- Leads 350 A, shielding gas and a 4 mm wire liner from a robot's torch body to its gas diffuser.
- Datum: the centre of the upper end, z down.
- The lower end's centre is at z = 237, 33 mm to one side, and points 30° toward that side.
- Torch body: a 14.04 mm socket, 42 deep. An O-ring sits at z = 5. Two jaws clamp below z = 9, with a 3 mm slit between them on the bend's side, which can take a pin at z = 15.
- Diffuser: M14 × 1 inside thread, 13 mm long overall, with an inner shoulder that bears on the neck's end.
- Crash: the mount above yields at 12 N m about a point 15 mm above the datum. The contact tip ends 94 mm beyond the lower end.
- Hot, with spatter; an insulating sleeve covers it.
- 1,500 a year.

Current asks for copper, and the socket and thread ask for 14 mm outside. A 3 mm wall leaves an 8 mm bore, so gas has 38 mm² round the liner. The copper section is 104 mm², 3.4 A/mm² at 350 A.

The wall also answers the crash. 12 N m at the pivot is 36 N at the tip, or about 10 N m where the neck leaves its clamp. On a section modulus of 241 mm³ that is 41 MPa, which hard-drawn tube stands without bending.

I bend it from straight tube: 150 mm straight, 30° at R110, then 37 mm straight. R110 is nearly eight diameters, so the thick tube stays round and the wire feeds easily. The long straight fills the clamp, and the short one leaves room for 15 mm of thread.

The upper end has a 0.5 mm chamfer to enter the O-ring. A reamed 3 mm hole takes a pin that stands in the slit and sets the bend's direction. The lower end is faced square, since the diffuser seats there.

The model, in CadQuery:

```python
"""Torch neck. Here z points up, and the centre of the upper end, the brief's datum, lies at z = -255; the neck bends toward -x."""

import math
import cadquery as cq

LEAD = 0.5  # lead-in chamfer of fits and turned edges

BODY_SLIT = (3, -264)
NECK_D, NECK_WALL, NECK_TOP, NECK_RUNS, NECK_BEND = 14, 3, -255, (150, 37), (30, 110)  # straight before and after; angle, radius
NECK_PIN_AT = -270


def swan_neck(d, bore, top, last):
    angle, radius = math.radians(NECK_BEND[0]), NECK_BEND[1]
    path = (
        cq.Workplane("XZ")
        .moveTo(0, top)
        .lineTo(0, NECK_TOP - NECK_RUNS[0])
        .tangentArcPoint((-radius * (1 - math.cos(angle)), -radius * math.sin(angle)))
        .line(-last * math.sin(angle), -last * math.cos(angle))
    )
    return cq.Workplane("XY", origin=(0, 0, top)).circle(d / 2).circle(bore / 2).sweep(path)


neck = swan_neck(NECK_D, NECK_D - 2 * NECK_WALL, NECK_TOP, NECK_RUNS[1])
neck = neck.faces(">Z").edges(cq.selectors.RadiusNthSelector(-1)).chamfer(LEAD)  # leads it into its O-ring

# pin hole, through the -x wall only
pin_hole = cq.Workplane("YZ", origin=(0, 0, NECK_PIN_AT)).circle(BODY_SLIT[0] / 2).extrude(-NECK_D)

result = neck.cut(pin_hole)
```
